- Carries the drive that lowers a 205 g calibration bar onto a balance's hanger and lifts it again. 3,000 a year, one each.
- Datum: two bosses' top face for heights; the bar's axis, running left to right, for depth.
- Boss screws: M3, 10 mm either side of the middle, 6 mm behind.
- Bar: 18 mm across, 28.5 mm up, sinks 1.5 mm, put in from above. Two grooves narrow it to 10 mm between 27.75 and 29.75 mm from the middle; their flanks rise at 45°.
- Lifter: 59 mm wide, on a 3 mm pin 21 mm behind, 23.5 mm up.
- Gearmotor, right side: shaft 14 mm ahead, 8 mm up; 4 mm boss, M1.6 screws 9 mm apart. Its cam sweeps 8.5 mm radius.
- Leaf spring: seats 36.8 mm up, M3 screws 38 mm either side, 19 mm behind; pulls up with 9 N.
- Optical switch, right: 16 mm ahead, 25.5 mm up.
- The hanger's hook hangs 12 to 20 mm ahead, down to 0.5 mm below the datum.

Motor, pin and spring must agree in height, or the bar is not lifted fully or not released. One folded piece carries all three. The spring's 9 N also stays within it, since the lifter pushes back through pin and cam.

It is 1.5 mm stainless 304, cut on the laser and bent to a U with two flanges turned out at the top. The pin's holes are drilled in a jig after folding, so both sides share one axis.

The walls are 59.6 mm apart inside, which gives the lifter 0.3 mm on each side. They stand in the bar's grooves, where it is at most 13.1 mm across. A slot 16 mm wide, open at the top, lets the bar in and leaves about 1.4 mm beside it.

The floor begins only 4 mm ahead of the bar's axis. Under the motor's shaft it would meet the turning cam and the hanger's hook.

The flanges begin 11 mm behind the axis, 2 mm clear of the bar as it is put in. They take pressed-in M3 nuts, because 1.5 mm sheet holds too few threads. The nuts are the hardened kind for stainless sheet; ordinary ones do not bite into 304.

The model, in build123d:

```python
"""Weight holder, in the balance's coordinates: x to the right, y to the rear, z up.

The bosses' top face is at z = 25.5, the bar's axis at y = 36.
"""

from build123d import *

SHEET = 1.5
CLEAR = 3.4
CLINCH = 4.2
WEIGHT_Y = 36
WEIGHT_Z = 54
WEIGHT_D = 18
NECK_D = 10
LIFTER_Z = 42
LIFTER_PIN = (57, 49)
HOLDER_HALF = 31.3
HOLDER_Z = 25.5
CAM_Y, CAM_D, CAM_THROW, HOLDER_SCREWS = 22, 12, 2.5, [(-10, 42), (10, 42)]
CAM_Z = LIFTER_Z - CAM_D / 2 - CAM_THROW
LEAF_SCREWS = [(-38, 55), (38, 55)]
MOTOR_HOLES = (-4.5, 4.5)
HOLDER_BACK = 60.5
PARK_AT = (20, 51)
LEAF_Z = WEIGHT_Z + WEIGHT_D / 2 - 0.7  # the leaf presses the raised weight into the lifter
X, Y, Z = Plane.YZ, Plane.XZ, Plane.XY  # sketch planes, named by the axis that they look along
SIDES = (1, -1)


class via(tuple):
    """A point of an outline through which an arc passes."""


def outline(*points):
    """A face from corners (u, v), rounded corners (u, v, r) and via points."""
    edges, count = [], len(points)
    for k, p in enumerate(points):
        q, r = points[(k + 1) % count], points[(k + 2) % count]
        if not isinstance(p, via):
            edges.append(Edge.make_three_point_arc(p[:2], tuple(q), r[:2]) if isinstance(q, via) else Edge.make_line(p[:2], q[:2]))
    face = Face(Wire(edges))
    for u, v, r in (p for p in points if len(p) == 3):
        face = face.fillet_2d(r, [face.vertices().sort_by_distance((u, v, 0))[0]])
    return face if face.normal_at().Z > 0 else -face


def discs(d, *places):
    return [Face(Wire.make_circle(d / 2, Plane((*p, 0)))) for p in places or [(0, 0)]]


def prisms(faces, start, end, draft=0, along=Z, true=None):
    """Sketches extruded from level start to end, narrowing by the draft; they have their size at level true."""
    sign, solids = -1 if along is Y else 1, []
    way = along.z_dir * sign * (end - start)
    for face in faces if isinstance(faces, list) else [faces]:
        solid = Solid.extrude(along.offset(sign * start) * face, way)
        if draft:
            walls = [f for f in solid.faces() if abs(f.normal_at().dot(along.z_dir)) < 0.5]
            solid = solid.draft(walls, Plane(along.offset(sign * (start if true is None else true)).origin, z_dir=way), draft)
        solids.append(solid)
    return solids


def pad(*args, **words):
    add(prisms(*args, **words))


def cut(*args, **words):
    add(prisms(*args, **words), mode=Mode.SUBTRACT)


def folded(path, t):
    """The section of a sheet bent square at each corner of its middle line; inside radius t."""
    ways = [(Vector(b) - Vector(a)).normalized() for a, b in zip(path, path[1:])]
    normals, sides = [Vector(-w.Y, w.X) for w in ways], []
    for s in SIDES:
        side = [tuple(Vector(path[0]) + normals[0] * s * t / 2)[:2]]
        for p, a, b in zip(path[1:], normals, normals[1:]):
            side.append((*tuple(Vector(p) + (a + b) * s * t / 2)[:2], t if a.cross(b).Z * s > 0 else 2 * t))
        sides += (side + [tuple(Vector(path[-1]) + normals[-1] * s * t / 2)[:2]])[::s]
    return outline(*sides)


HOLDER_PATH = [(s * x, z) for s in (-1, 1) for x, z in ((43, LEAF_Z - SHEET / 2), (HOLDER_HALF - SHEET / 2, LEAF_Z - SHEET / 2), (HOLDER_HALF - SHEET / 2, HOLDER_Z + SHEET / 2))[::-s]]

slot, edge = NECK_D / 2 + 3, HOLDER_Z + 2 * SHEET + 0.5
with BuildPart() as p:
    pad(folded(HOLDER_PATH, SHEET), CAM_Y - 8, HOLDER_BACK, along=Y)
    cut(outline((0, 20), (32, 20), (32, edge), (0, edge)), -50, 50, along=X)
    cut(outline((0, 58), (WEIGHT_Y - slot, 58), (WEIGHT_Y - slot, 44, 2), (WEIGHT_Y + slot, 44, 2), (WEIGHT_Y + slot, 58), (47, 58), (47, 70), (0, 70)), -50, 50, along=X)
    cut(discs(4.2, (CAM_Y, CAM_Z)) + discs(3, PARK_AT) + discs(1.8, *((CAM_Y + y, CAM_Z) for y in MOTOR_HOLES)), 0, 50, along=X)
    cut(discs(3.1, LIFTER_PIN), -50, 50, along=X)
    cut(discs(CLEAR, *HOLDER_SCREWS) + discs(CLINCH, *LEAF_SCREWS), HOLDER_Z, LEAF_Z)

result = p.part
```
